Both power terminals of a fuel cell stack, 300 V apart and each isolated from the aluminium case, need a common base that stands 16 N m on their nuts and the warmth of 380 A. From the point midway between them, in the plane of two 13 mm case pads with M5 threads at 25 mm above and below, the M10 studs stand at ±32 mm across; each has a 17 mm hexagon foot, 9 mm long with an 11 mm neck, and a collar face 7 mm in front of the pads, on which a copper bar 32 mm wide and 4.76 thick is clamped with the cable lug. The studs end 32 mm in front of the pads, the case wall is 9 mm behind them, and 1,000 bases are needed a year.

Plastic that creeps would let warm, tightened studs work loose, so the base is BMC, a glass-filled thermoset, compression moulded round both studs. It fills their necks, which keeps them from pulling out, and grips their hexagons against turning.

Each stud sits in a 28 mm boss that ends 0.5 mm below the collar's face. The copper then bears on steel alone, and no plastic is in the clamped joint. Behind each foot 3.5 mm of BMC and 3.5 mm of air part it from the wall.

A 5 mm web joins the bosses and reaches up and down to the pads. Its two screws are 50 mm apart, so 16 N m puts 16,000 / 50 = 320 N on each. They lie on the centreline, where a 10 mm washer stays 11 mm clear of either bar.

Between the poles stands a barrier 36 mm high, which its draft thins from 3.5 mm in the plane of the pads to 1.6 at its tip. It hinders a loose lug, and ends 4 mm beyond the studs, which keeps a straight spanner from lying across both. At 30 mm it would end 2 mm short of the studs' ends, and such a spanner would short 300 V.

The part in build123d (millimetres):

```python
"""Stud holder. It is moulded round the feet of both studs, with a barrier between the poles, and fixes the terminal bars to the case. It sits on its pads at z = 0."""

from build123d import *

CLEARANCE = {3: 3.2, 4: 4.5, 5: 5.5, 6: 6.6, 8: 9, 10: 10.5}
END_T = 22
CASE_L = 540
CASE_X0, CASE_X1 = END_T, END_T + CASE_L
MID_X = (CASE_X0 + CASE_X1) / 2
RIM_Y = 233
MOULD_R = 0.6
ROOT_R = 0.4
BAR_W = 32
BAR_Y = 240
POLE_X = (MID_X - 32, MID_X + 32)  # minus, plus
STUD_D = 10
STUD_L = 25
STUD_CHAMFER = 1
STUD_HEX, STUD_COLLAR, STUD_NECK_D, STUD_NECK_L, STUD_FOOT, STUD_PROUD = 17, 3, 11, 3, 9, 0.5
HOLDER_D, HOLDER_ARM, HOLDER_WEB, HOLDER_WALL, HOLDER_DRAFT, BARRIER_H = 28, 15, 5, 3.5, 1.5, 36  # the barrier ends 4 beyond the studs, so that no spanner lies across both
HOLDER_SCREW_V = 25
UP = (Align.CENTER, Align.CENTER, Align.MIN)


def put(where, piece):
    """A copy of a piece, on a plane or at a location."""
    place = where.location if isinstance(where, Plane) else where
    return place * piece


def copies(piece, places):
    return [put(place, piece) for place in places]


def roots(part, z):
    """The edges along which ribs and bosses stand on a floor at z."""
    floors = part.faces().filter_by(Plane.XY).filter_by_position(Axis.Z, z - 0.01, z + 0.01)
    rim = floors.sort_by(SortBy.AREA)[-1].outer_wire().edges()
    return [e for e in floors.edges() if e not in rim]


def make_terminal_stud():
    """Turned from hexagon bar. The terminal bar bears on its collar, at z = 0, so no plastic is in the joint; the neck anchors it in the holder."""
    with BuildPart() as stud:
        with BuildSketch():
            RegularPolygon(STUD_HEX / 2, 6, major_radius=False)
        extrude(amount=-STUD_FOOT)
        with BuildSketch(Plane.XY.offset(-STUD_COLLAR)):
            Circle(STUD_HEX)
            Circle(STUD_NECK_D / 2, mode=Mode.SUBTRACT)
        extrude(amount=-STUD_NECK_L, mode=Mode.SUBTRACT)
        Cylinder(STUD_D / 2, STUD_L, align=UP)
        fillet(roots(stud, 0), ROOT_R)
        chamfer(stud.edges().sort_by(Axis.Z)[-1], STUD_CHAMFER)
    return stud.part


def moulded_studs():
    """The two studs as they stand in the holder's mould."""
    return copies(make_terminal_stud(), [Pos(x - MID_X, 0, BAR_Y - RIM_Y) for x in POLE_X])


poles = [(x - MID_X, 0) for x in POLE_X]
collars = BAR_Y - RIM_Y
with BuildPart() as holder:
    with BuildSketch() as web:
        SlotCenterToCenter(POLE_X[1] - POLE_X[0], HOLDER_D + HOLDER_WALL)
        SlotCenterToCenter(2 * HOLDER_SCREW_V, HOLDER_ARM, rotation=90)
        fillet(web.vertices().sort_by_distance((0, 0, 0))[:4], HOLDER_WEB)
    extrude(amount=HOLDER_WEB, taper=HOLDER_DRAFT)
    for reach in (collars - STUD_PROUD, collars - STUD_FOOT - HOLDER_WALL):
        with BuildSketch():
            with Locations(*poles):
                Circle(HOLDER_D / 2)
        extrude(amount=reach, taper=HOLDER_DRAFT)
    with BuildSketch():
        SlotOverall(BAR_W, HOLDER_WALL, rotation=90)
    extrude(amount=BARRIER_H, taper=HOLDER_DRAFT)
    fillet(roots(holder, 0) + roots(holder, HOLDER_WEB), 2 * MOULD_R)
    with BuildSketch():
        with GridLocations(0, 2 * HOLDER_SCREW_V, 1, 2):
            Circle(CLEARANCE[5] / 2)
    extrude(amount=HOLDER_WEB, taper=-HOLDER_DRAFT, mode=Mode.SUBTRACT)
    add(moulded_studs(), mode=Mode.SUBTRACT)

result = holder.part
```
